- Needed: 2,000 a year, for a ball launcher whose rotor takes 40 mm balls from a bowl and pushes them one by one into a tangential outlet.
- Datum: feeder deck, z up on the motor's axis.
- Shaft: 8 mm, flat 3 mm off axis, ending at z 13; a 3 mm cross pin, 16 long, at z 5. Torque 1.8 N m; 20 rpm for 80 balls a minute.
- Balls circle clockwise, seen from above, at 44 mm radius, centres at z 29, inside a 66 mm wall. The outlet's line is 44 mm off axis, at y -44, and runs toward -x.
- Fixed rails below and above end at z 22.5 and 40.5. A fixed ring of 19.5 mm inner radius stands on the cup's floor at z 9; the floor has an 18 mm hole.
- A magnetic switch on the deck, 98 degrees counterclockwise from x, reads 14 mm radius, once a ball. The pulse must begin while the outgoing queue stands still.
- Two 3 mm stirring wires rise from the rotor at 14 mm radius.
- Balls bring dust.

Eighty balls a minute at 20 rpm means four pockets. Each is 44 mm wide for the 40 mm ball and raked 30 degrees. The trailing flank rounds off into the rim with a 12 mm radius, so that it pushes the ball along the outlet and not into the rails.

The rim runs from z 24 to 39, 1.5 mm clear of both rails, and at 63 mm radius it is 3 mm clear of the wall. Between pockets it holds the queue. The pockets run 10 degrees ahead of the midway lines between the magnets, which puts the start of each pulse in that rest.

It is a polycarbonate moulding, hollow from below with a 3 mm top and 2.5 mm walls. The D bore shares the torque with a slot for the cross pin. If the pin took all 1.8 N m, its ends would press with 150 N on 12 mm² each, 12.5 MPa. Four bosses hold 6 x 3 mm magnets, and two of them also take the wires in drilled holes 22 mm deep.

CAD program (CadQuery, mm):

```python
"""Feed rotor."""

import math
import cadquery as cq

BORE = 44
WALL = 3  # the top, and the web over the shaft's end
THIN = 2.5  # small mouldings
DRAFT = 1
RIB_DRAFT = 0.6
SEAM = 0.3  # room over the cross pin
SHEET = 2
PUSH = 0.05
GLUE = 0.1  # play of a glued seat
MAGNET_D, MAGNET_H = 6, 3
ORBIT = 44  # radius on which the balls go round
CUP_FLOOR = 9
POCKETS, POCKET_RAKE, ROTOR_R, ROTOR_LOW, ROTOR_TOP, ROTOR_HUB = 4, 30, 63, 24, 39, 16
POCKET_FLANK, POCKET_LEAD = 12, 10  # the pockets run ahead of the magnets, so that the rim holds the queue at each pulse
FEED_PIN, FEED_PIN_Z = 3, 5  # across the shaft, in a slot of the hub
INDEX_R = 14
STIRRER_D = 3
STIRRER_SEAT = 22
FEED_SHAFT = 8
FEED_FLAT = 3
FEED_SHAFT_L = 15


def tan(angle):
    return math.tan(math.radians(angle))


def polar(r, angle):
    return r * math.cos(math.radians(angle)), r * math.sin(math.radians(angle))


def peg(base, d, length):
    """A drafted boss or core pin, d across at its base, pointing down."""
    return cq.Solid.makeCone(d / 2, d / 2 - length * tan(RIB_DRAFT), length, cq.Vector(*base), cq.Vector(0, 0, -1))


def rotor_plan(inset):
    """Each pocket's trailing flank rounds off into the rim, and so pushes its ball along the outlet, not into the rails."""
    angles = [k * 360 / POCKETS - POCKET_LEAD for k in range(POCKETS)]
    plan = cq.Sketch().circle(ROTOR_R - inset)
    for angle in angles:
        x, y = polar(ORBIT, angle)
        dx, dy = polar(ORBIT / 2, angle + POCKET_RAKE)
        plan = plan.push([(x + dx, y + dy)]).slot(ORBIT, BORE + 2 * inset, angle + POCKET_RAKE, mode="s").reset()
    for angle in angles:
        flank = cq.selectors.NearestToPointSelector((*polar(ROTOR_R, angle + POCKET_RAKE), 0))
        plan = plan.vertices(flank).fillet(POCKET_FLANK - inset).reset()
    if not inset:
        for angle in angles:
            tip = cq.selectors.NearestToPointSelector((*polar(ROTOR_R, angle), 0))
            plan = plan.vertices(tip).fillet(1.5).reset()
    return plan


rotor_bosses = [polar(INDEX_R, (k + 0.5) * 360 / POCKETS) for k in range(POCKETS)]
low, shaft_end = CUP_FLOOR + 1, FEED_SHAFT_L - SHEET

# drafted shell
rim = cq.Workplane("XY", origin=(0, 0, ROTOR_LOW))
rotor = rim.placeSketch(rotor_plan(0)).extrude(ROTOR_TOP - ROTOR_LOW, taper=RIB_DRAFT)
hollow = rim.placeSketch(rotor_plan(THIN)).extrude(ROTOR_TOP - ROTOR_LOW - WALL, taper=RIB_DRAFT)
rotor = rotor.cut(hollow)

# hub, bosses and the ribs between them
rotor = rotor.union(peg((0, 0, ROTOR_TOP - 1), ROTOR_HUB + 0.8, ROTOR_TOP - 2))
rib_height = ROTOR_TOP - 1 - low
for x, y in rotor_bosses:
    rotor = rotor.union(peg((x, y, ROTOR_TOP - 1), 9, rib_height))
loss = 2 * rib_height * tan(RIB_DRAFT)
rib = (
    cq.Workplane("XY", origin=(0, 0, ROTOR_TOP - 1))
    .rect(2 * INDEX_R, THIN)
    .workplane(offset=-rib_height)
    .rect(2 * INDEX_R - loss, THIN - loss)
    .loft()
)
for k in range(2):
    rotor = rotor.union(rib.rotate((0, 0, 0), (0, 0, 1), (k + 0.5) * 360 / POCKETS))

# shaft bore, with a flat toward +x
shaft_r = (FEED_SHAFT - PUSH) / 2
flat_y = math.sqrt(shaft_r**2 - FEED_FLAT**2)
shaft = (
    cq.Workplane("XY")
    .moveTo(FEED_FLAT, flat_y)
    .threePointArc((-shaft_r, 0), (FEED_FLAT, -flat_y))
    .close()
    .extrude(shaft_end)
)
rotor = rotor.cut(shaft)

# slot for the cross pin
pin_slot = (
    cq.Workplane("XY")
    .rect(FEED_PIN + 0.2, 2 * ROTOR_HUB)
    .extrude(FEED_PIN_Z + FEED_PIN / 2 + SEAM, taper=DRAFT)
)
rotor = rotor.cut(pin_slot)

# hollow of the hub, from the top
rotor = rotor.cut(peg((0, 0, ROTOR_TOP), ROTOR_HUB - 2 * THIN, ROTOR_TOP - shaft_end - WALL))

# magnet seats
magnets = (
    cq.Workplane("XY", origin=(0, 0, low))
    .pushPoints(rotor_bosses)
    .circle((MAGNET_D + GLUE) / 2)
    .extrude(MAGNET_H)
)
rotor = rotor.cut(magnets)

# stirrer seats: two as moulded, two drilled out
for x, y in rotor_bosses[1::2]:
    rotor = rotor.cut(peg((x, y, ROTOR_TOP), STIRRER_D - 0.2, STIRRER_SEAT))
stirrers = (
    cq.Workplane("XY", origin=(0, 0, ROTOR_TOP))
    .pushPoints(rotor_bosses[::2])
    .circle((STIRRER_D + GLUE) / 2)
    .extrude(-STIRRER_SEAT)
)
rotor = rotor.cut(stirrers)

result = rotor
```
